This cover closes the front right corner of a demolition machine's body; we need 150 a year. Positions: ahead of the slewing axis, across from the middle, up from the baseplate's rim.

The body's skin in plan has corners at 372/386, 480/250 and 590/0 (ahead/across), rounded to 120 mm, and leans inward by 3°. The top cover, 4 mm thick, has its outer face on that skin and has to lap over this one; its lower edge is 186 up at 297 ahead and rises forward. The side panel's edge runs from 230 ahead, 2 up, to 312 ahead, 228 up. The arm's slot begins 118 across.

Hoses leave a steel plate behind the cover at 145 across, 38 to 168 up, with fittings up to 37 mm wide. They stay connected when the cover comes off. M6 threads wait at 272/30 and 292/105 (ahead/up) in the side, and at 186 across, 35 and 175 up, in front, in steel whose face lies 8 mm inside the skin. A 280 g lamp with an M16 stud sits here too. Sun, rain and chips of concrete.

At 150 a year a large injection tool would not pay, so the cover is vacuum-formed from ASA, which stands sun and rain, then routed and drilled. The 3° lean lets it leave the mould.

It is 4 mm thick and lies 4 mm inside the skin line, so the top cover can lap it. It reaches 245 mm up, so the top cover overlaps it by about 19 mm at the slot and by more further back. To the side panel it keeps a 3 mm seam.

The hoses decide the notch. It is open toward the slot and below, and reaches 168 mm across and 190 mm up. That passes the widest fitting, whose corner lies at about 164 mm, so the cover draws off with every hose in place.

Four 8 mm holes take the M6 screws with 1 mm of play all round for the plastic's expansion. The lamp's 16.5 mm hole is 210 mm across, beside the notch.

The model, in FreeCAD:

```python
"""Right nose cover."""

import math

import FreeCAD as App
import Part
from FreeCAD import Vector


def polar(length, angle, start=(0, 0)):
    return (start[0] + length * math.cos(math.radians(angle)), start[1] + length * math.sin(math.radians(angle)))


def bearing(start, end):
    return math.degrees(math.atan2(end[1] - start[1], end[0] - start[0]))


def slope(angle):
    return math.tan(math.radians(angle))


BODY_HALF, BODY_LEAN, BODY_CORNER, TAIL_CENTRE, TAIL_R = 386, 3, 120, 100, 620
NOSE = [(-372, 386), (-480, 250), (-590, 0)]
CROWN_X, CROWN, CROWN_ALONG, CROWN_ACROSS, SHOULDER_R = 450, 473, 2400, 2500, 55
COVER = 4
LAP = 4
SEAM = 3
SLOT_HALF = 118
COVER_HOLE = 8
NOSE_TOP = 245
PANEL_FRONT = [(-230, 2), (-312, 228)]
NOSE_SCREWS = [(-272, 30), (-292, 105)]
LAMP_AT = (210, 100)
NOSE_PLATE_SCREWS, NOSE_NOTCH = [(186, 35), (186, 175)], (168, 190)


def beside(line, distance):
    """The corners of a line that runs at a distance to the left of the given one."""
    ways = [bearing(a, b) for a, b in zip(line, line[1:])]
    before, after = ways[:1] + ways, ways + ways[-1:]
    turns = [(b - a + 180) % 360 - 180 for a, b in zip(before, after)]
    return [polar(distance / math.cos(math.radians(turn / 2)), way + turn / 2 + 90, point) for point, way, turn in zip(line, before, turns)]


def body_plan(inset, z):
    """The body seen from above, so far inside its skin, as a wire at height z."""
    line = [(0, BODY_HALF), *NOSE, *[(x, -y) for x, y in NOSE[-2::-1]], (0, -BODY_HALF)]
    normals = [(bearing(a, b) - 90) % 360 for a, b in zip(line, line[1:])]
    radius = BODY_CORNER - inset

    # The rounded corners keep their centres at every inset
    across = BODY_HALF - BODY_CORNER
    rear = TAIL_CENTRE + math.sqrt((TAIL_R - BODY_CORNER) ** 2 - across ** 2)
    turn = bearing((TAIL_CENTRE, 0), (rear, across))
    arcs = [((TAIL_CENTRE, 0), TAIL_R - inset, -turn, turn), ((rear, across), radius, turn, 90)]
    for centre, start, end in zip(beside(line, BODY_CORNER)[1:-1], normals, normals[1:]):
        arcs.append((centre, radius, start, end))
    arcs.append(((rear, -across), radius, 270, 360 - turn))

    edges = []
    last = None
    for centre, r, start, end in arcs:
        a, b, c = [Vector(*polar(r, angle, centre), z) for angle in (start, (start + end) / 2, end)]
        if last is not None and last.distanceToPoint(a) > 1e-6:
            edges.append(Part.LineSegment(last, a).toShape())
        edges.append(Part.Arc(a, b, c).toShape())
        last = c
    return Part.Wire(edges)


def hood(inset):
    """The solid within the body's skin, less inset: leaning walls, a doubly crowned top and a round shoulder."""
    low, high = -60, CROWN + 40
    walls = Part.makeLoft([body_plan(inset + z * slope(BODY_LEAN), z) for z in (low, high)], True, True)

    axis, along, reach = Vector(CROWN_X, 0, CROWN - CROWN_ALONG), Vector(0, 1, 0), BODY_HALF + 60
    eaves = CROWN - CROWN_ACROSS + math.sqrt((CROWN_ACROSS - inset) ** 2 - reach ** 2)
    corners = [Vector(CROWN_X, y, z) for y, z in [(-reach, eaves), (-reach, -600), (reach, -600), (reach, eaves)]]
    edges = Part.makePolygon(corners).Edges
    edges.append(Part.Arc(corners[-1], Vector(CROWN_X, 0, CROWN - inset), corners[0]).toShape())
    crown = Part.Face(Part.Wire(edges))
    crown.rotate(axis, along, -45)

    solid = walls.common(crown.revolve(axis, along, 70)).Solids[0]
    top = max(solid.Faces, key=lambda face: face.CenterOfMass.z)
    return solid.makeFillet(SHOULDER_R - inset, top.Edges)


def hole(diameter, point, outward):
    """A drill through the skin at a point, from just outside it."""
    return Part.makeCylinder(diameter / 2, 12, point + outward, outward * -1)


def flank_hole(x, y):
    """A screw hole in the flat side of the body: x to the rear, y up."""
    lean = math.radians(BODY_LEAN)
    point = Vector(x, BODY_HALF - y * math.sin(lean), y * math.cos(lean))
    return hole(COVER_HOLE, point, Vector(0, math.cos(lean), math.sin(lean)))


def nose_hole(diameter, across, up):
    """A hole in the nose cover's inner facet."""
    way = bearing(NOSE[1], NOSE[2])
    start = polar(LAP + up * slope(BODY_LEAN), way + 90, NOSE[1])
    x, y = polar(1, way - 90)
    point = Vector(start[0] + (across - start[1]) / slope(way), across, up)
    return hole(diameter, point, Vector(x, y, slope(BODY_LEAN)))


NOSE_EDGE = [(x - SEAM, z) for x, z in PANEL_FRONT]
NOSE_HOLES = [(16.5, *LAMP_AT), *[(COVER_HOLE, *screw) for screw in NOSE_PLATE_SCREWS]]


def nose_cover_outline():
    """Seen from the side, at the edge of the slot."""
    points = [*NOSE_EDGE, (NOSE_EDGE[1][0], NOSE_TOP), (-700, NOSE_TOP), (-700, NOSE_EDGE[0][1])]
    return Part.Face(Part.makePolygon([Vector(x, SLOT_HALF, z) for x, z in points + points[:1]]))


def nose_notch():
    """It is open to the slot and below, so that the cover comes off past the hoses"""
    across, up = NOSE_NOTCH
    notch = Part.makeBox(200, across, up + 60, Vector(-600, 0, -60))
    corner = [e for e in notch.Edges if abs(e.CenterOfMass.y - across) < 0.01 and abs(e.CenterOfMass.z - up) < 0.01]
    return notch.makeFillet(12, corner)


def make_right_nose_cover():
    cover = nose_cover_outline().extrude(Vector(0, BODY_HALF, 0))
    cover = cover.common(hood(LAP)).cut(hood(LAP + COVER))
    cover = cover.cut(nose_notch())
    for screw in NOSE_SCREWS:
        cover = cover.cut(flank_hole(*screw))
    for place in NOSE_HOLES:
        cover = cover.cut(nose_hole(*place))
    return cover.removeSplitter()


result = make_right_nose_cover()
Part.show(result)
```
